The glass syringe of a titrator's exchange burette stands upright in a plastic casing. This part closes the casing from below and carries the syringe.

Heights are from the casing's lower face, which slides over a flat floor on the pump.
- Casing bore: 46 mm at the mouth, narrowing 0.5° per side. Left and right it has a window 8 mm wide, from 5 to 7 mm up.
- Glass barrel: 30 mm outside, 25.23 mm inside. It stands at 20.5 mm and must stay centred.
- Shade tube round it: 43 by 40 mm, also standing at 20.5 mm.
- A 14 mm push rod comes up the middle.

The piston drags the barrel down with up to an estimated 75 N during filling, and must not drop out when the burette is off the pump. Service staff pull the part out with an M20 x 1.5 tool. Dilute acid or alkali may drip on it. We need 1,500 a year.

The base must carry glass, keep the piston in and still come out. It is injection moulded in PP, which stands dilute acids and alkalis and gives at a snap.

- **Upturned cup.** A 2.2 mm deck carries barrel and shade tube. Its 2 mm skirt reaches the pump's floor, so the 75 N goes there and not into the snaps.
- **Collar.** It is 5 mm high with a 30.3 mm bore, and centres the barrel with 0.15 mm of play per side.
- **Centre hole.** The M20 x 1.5 thread for the tool is 9 mm long, in a hub under the deck, and is moulded on a core that unscrews. Its crests leave about 18.4 mm: enough for the 14 mm rod, too little for the 25 mm piston.
- **Two barbs.** Each is 7.2 mm wide, stands 0.7 mm proud and enters a window. Their undersides slope at 45°, so a pull on the tool presses the skirt inward and frees them. Square undersides would lock.

The part in CadQuery (millimetres):

```python
"""Syringe base. The sloped barbs let go when the tool pulls; on the pump, the pump's floor carries the base.

The casing's lower face, from which the brief gives heights, lies at z = 151.5."""

from math import radians, tan
import cadquery as cq

FLANGE_Z = (151.5, 155.5)
CASING_BORE = 23
GLASS_D = 30
GLASS_Z = (172, 255.5)


def slope(degrees):
    return tan(radians(degrees))


def turned(profile):
    """The solid of revolution of an (r, z) profile."""
    return cq.Workplane("XZ").polyline(profile).close().revolve(360, (0, 0, 0), (0, 1, 0))


def casing_bore(z):
    return CASING_BORE - (z - FLANGE_Z[0]) * slope(0.5)


BASE_BEAD_Z = FLANGE_Z[0] + 6
BARB_Z, TOOL_THREAD, TOOL_THREAD_Z = BASE_BEAD_Z - 0.3, 20, (GLASS_Z[0] - 9, GLASS_Z[0])  # M20 x 1.5 for the removal tool

low, seat, hole, ring, hub = FLANGE_Z[0], GLASS_Z[0], TOOL_THREAD / 2, GLASS_D / 2 + 0.15, TOOL_THREAD_Z[0]
r, top = casing_bore(BASE_BEAD_Z) - 0.05, casing_bore(seat) - 0.12

base = turned([(r - 1.9, low), (r - 0.08, low), (r, BARB_Z), (top, seat), (ring + 1.6, seat), (ring + 1.5, seat + 5), (ring + 0.1, seat + 5), (ring, seat),
               (hole, seat), (hole, hub), (hole + 2, hub), (hole + 2.1, seat - 2.2), (top - 2, seat - 2.2)])
barb = [(r - 1, BARB_Z - 0.7), (r, BARB_Z - 0.7), (r + 0.7, BARB_Z), (r - 0.1, BASE_BEAD_Z + 0.9), (r - 1, BASE_BEAD_Z + 0.9)]
barb_sides = cq.Workplane("XY", origin=(0, 0, low)).box(60, 7.2, seat - low, centered=(True, True, False))

result = base.union(turned(barb).intersect(barb_sides))
```
